Between a spindle's rear bearing and its lock nut we need a ring that passes on the clamping force and keeps belt dust from the bearing. It turns with the shaft at 2,000 rpm. Datum: the rear face of the bearing's inner ring. The shaft is 40 mm across for another 4 mm, then drops to an M35 x 1.5 thread. The nut is 12 mm long, with a contact face 47 mm across, and must always bear on this ring, never on the shaft's step. A pulley starts 18 mm behind the datum. Around the ring is a fixed 60 mm bore, 9 mm deep, which it must not touch. Any tilt in the faces would bend the shaft. Each year takes 200.

The length comes from the shaft's step. It lies 4 mm behind the bearing, so a ring 5 mm long stands 1 mm proud of it and takes all of the nut's force. Nut and ring together are then 17 mm long, 1 mm short of the pulley.

Outside, the ring is 59.4 mm across. That leaves 0.3 mm to the fixed bore: close enough to hold back dust, and the spinning rim flings off what lands on it. A 40.05 mm bore slides over the journal without forcing the ring askew.

I turn it from 42CrMo4 tube, whose strength keeps the nut from marking the face, and grind both ends parallel. It needs no other feature.

CAD program (build123d, mm):

```python
"""Thrust ring."""

from build123d import *

BEARING = (40, 68, 15)
SPACER_L = 54
THRUST_T = 5
SHOULDER_BORE, SPACER_PLAY, MAZE = 60, 0.05, 0.3
SPACER = (BEARING[0] + SPACER_PLAY, 48, SPACER_L)
THRUST_RING = (SPACER[0], SHOULDER_BORE - 2 * MAZE, THRUST_T)
UP = (Align.CENTER, Align.CENTER, Align.MIN)


def make_ring(bore, outside, width):
    with BuildPart() as ring:
        Cylinder(outside / 2, width, align=UP)
        Hole(bore / 2)
    return ring.part


result = make_ring(*THRUST_RING)
```
